When a take-out tool docks, it rests on four posts, and pins in two of them centre it. Distances run from the floor of the plate's groove, where the post seats.
- Plate: groove 12.1 mm wide and 1 mm deep, with an 8.05 mm hole 1.7 mm deeper. One M6 screw comes through it and reaches 11.5 mm past the floor.
- Far end: a pressed drill bush, 8 mm shank 5.5 mm long, head 2.5 mm thick, bore 5 mm. The tool's cup lips stand at 48 mm; the bush must stay behind them.
- A 5 mm pin enters 16 mm from the bush face. Two M3 light-beam heads, facing each other across the post, must see it.
- One pin is round, the other diamond and free along the line between them, which is nearly upright. If the robot goes slack, the round pin alone carries the upright tool: 65 N sideways.
- All four posts alike; 20 a year.

A 12 mm square bar of 6061-T6, 41 mm long, fills the groove with 0.1 mm of play, so one screw is enough and the beam stays square. The bush face then lies at 43.5 mm, 4.5 mm behind the lips.

The 8 mm spigot is 1.5 mm long and centres the post without touching the bottom of its hole. The M6 thread starts in it and runs 14.5 mm deep. Sideways, 65 N × 43.5 mm is 2.8 N m; even 2 kN of screw tension holds 12 N m over the 6 mm half width.

At the far end the bush seat is 6 mm deep. Behind it a 6 mm bore runs to 16 mm, so the pin never bottoms. The M3 cross hole lies 10 mm from the end, and the pin passes it by 3.5 mm. All posts get the hole, which keeps them one part. They are milled, tumbled and anodised.

CAD program (build123d, mm):

```python
"""Dock post. z = 0 is the floor of the plate's groove; the spigot points up and the bush end lies at z = -41."""

from build123d import *

EDGE = 0.4  # edge break and lead-in
SEAT_LEAD = 0.3  # lead-in of the spigot and the bush seat
PITCH = {3: 0.5, 4: 0.7, 5: 0.8, 6: 1.0}
DOWEL_PRESS = 0.02
REAMER_ROOM = 0.6
POST_W, POST_L, POST_THREAD = 12, 41, 14.5  # the posts end behind the lips of the cups
SPIGOT_D = 8
SPIGOT_L = 1.5
BUSH_D = 8
BUSH_SEAT, PIN_ROOM_D, PIN_ROOM_L, DOCK_BEAM = 6, 6, 16, 10  # from the end of a post
HEAD_THREAD_D = 3
UP, DOWN = (Align.CENTER, Align.CENTER, Align.MIN), (Align.CENTER, Align.CENTER, Align.MAX)


def bore(d, depth):
    """A hole down from each current location."""
    Cylinder(d / 2, depth, align=DOWN, mode=Mode.SUBTRACT)


def from_behind(points, thickness):
    """Places on the underside of a plate whose top is z = 0."""
    return [Location((x, y, -thickness), (180, 0, 0)) for x, y in points]


def drilled_depth(size, thread):
    return thread + 1.5 * PITCH[size]


def blind_thread(size, thread):
    bore(size, thread)
    bore(size - PITCH[size], drilled_depth(size, thread))


def countersink(d):
    Cone(0, d / 2, d / 2, align=DOWN, mode=Mode.SUBTRACT)


with BuildPart() as post:
    Box(POST_W, POST_W, POST_L, align=DOWN)
    chamfer(post.faces().sort_by(Axis.Z)[0].edges(), EDGE)
    Cylinder(SPIGOT_D / 2, SPIGOT_L, align=UP)
    chamfer(post.faces().sort_by(Axis.Z)[-1].edges(), SEAT_LEAD)
    with Locations((0, 0, SPIGOT_L)):
        blind_thread(6, POST_THREAD)
    with Locations(*from_behind([(0, 0)], POST_L)):
        bore(BUSH_D - DOWEL_PRESS, BUSH_SEAT)
        bore(BUSH_D - 0.2, BUSH_SEAT + REAMER_ROOM)
        bore(PIN_ROOM_D, PIN_ROOM_L)
        countersink(BUSH_D + 2 * SEAT_LEAD)
    with Locations(Location((POST_W / 2, 0, DOCK_BEAM - POST_L), (0, 90, 0))):
        bore(HEAD_THREAD_D, POST_W)

result = post.part
```
